- An attendant turns this by hand to set a sculpture's speed. It should be easy to find and to turn with two fingertips from above.
- Datum: the mounting face of a potentiometer, with its shaft pointing up.
- Shaft: 6 mm, with a flat on one side from 7.5 mm up, ending at 13 mm. It turns through 300°.
- The potentiometer's threaded neck and its nut, 15 mm across the corners, reach up to 6.5 mm.
- It must come off with a small key, without marks on the top.
- Finger torque only; dry hall.
- Nothing else stands within 30 mm of the shaft at this height.
- One needed.

Fingertips want a wide, thin rim, while the shaft wants some length to hold on to. So the dial is a disc of 42 × 2.5 mm on a hub of 16 × 7 mm, turned in one piece from 6061 aluminium. That machines quickly, doesn't rust under fingers and needs no coating.

The hub starts 0.5 mm above the potentiometer's neck, so nothing rubs, and takes in the last 6 mm of the shaft. An M3 set screw halfway up the hub, at 10.5 mm, meets the flat. It sits under the rim, where a key reaches it from the side and the top stays clean.

The rim's upper edge has a 0.8 mm chamfer for the fingers. Round the bore, a ring 18 mm across stands 0.5 mm proud, and a 1.2 mm chamfer finishes the open hole. The hub is turned first, and the face after that.

CAD program (CadQuery, mm):

```python
"""Dial."""

import cadquery as cq

M3_TAP = 3
DIAL_D = 42
DIAL_T = 2.5
DIAL_HUB_D = 16
DIAL_HUB_H = 7
DIAL_EYE_D, DIAL_EYE_H = 18, 0.5  # raised ring round the bore
POT_SHAFT = 6


def turned(*corners):
    """A solid of revolution about Z through (radius, z) corners."""
    return cq.Workplane("XZ").polyline(corners).close().revolve(360, (0, 0, 0), (0, 1, 0))


def dial_profile():
    """The hub's end is z = 0, and the face lies below it."""
    face, rim, bore = -DIAL_HUB_H - DIAL_T, DIAL_D / 2, POT_SHAFT / 2
    eye = face - DIAL_EYE_H
    return [(bore, 0), (DIAL_HUB_D / 2, 0), (DIAL_HUB_D / 2, -DIAL_HUB_H), (rim, -DIAL_HUB_H), (rim, face + 0.8), (rim - 0.8, face),
            (DIAL_EYE_D / 2 + DIAL_EYE_H, face), (DIAL_EYE_D / 2, eye), (bore + 1.2, eye), (bore, eye + 1.2)]


screw_hole = (
    cq.Workplane("YZ")
    .center(0, -DIAL_HUB_H / 2)
    .circle(M3_TAP / 2)
    .extrude(DIAL_HUB_D / 2)
)
dial = turned(*dial_profile()).cut(screw_hole)

result = dial
```
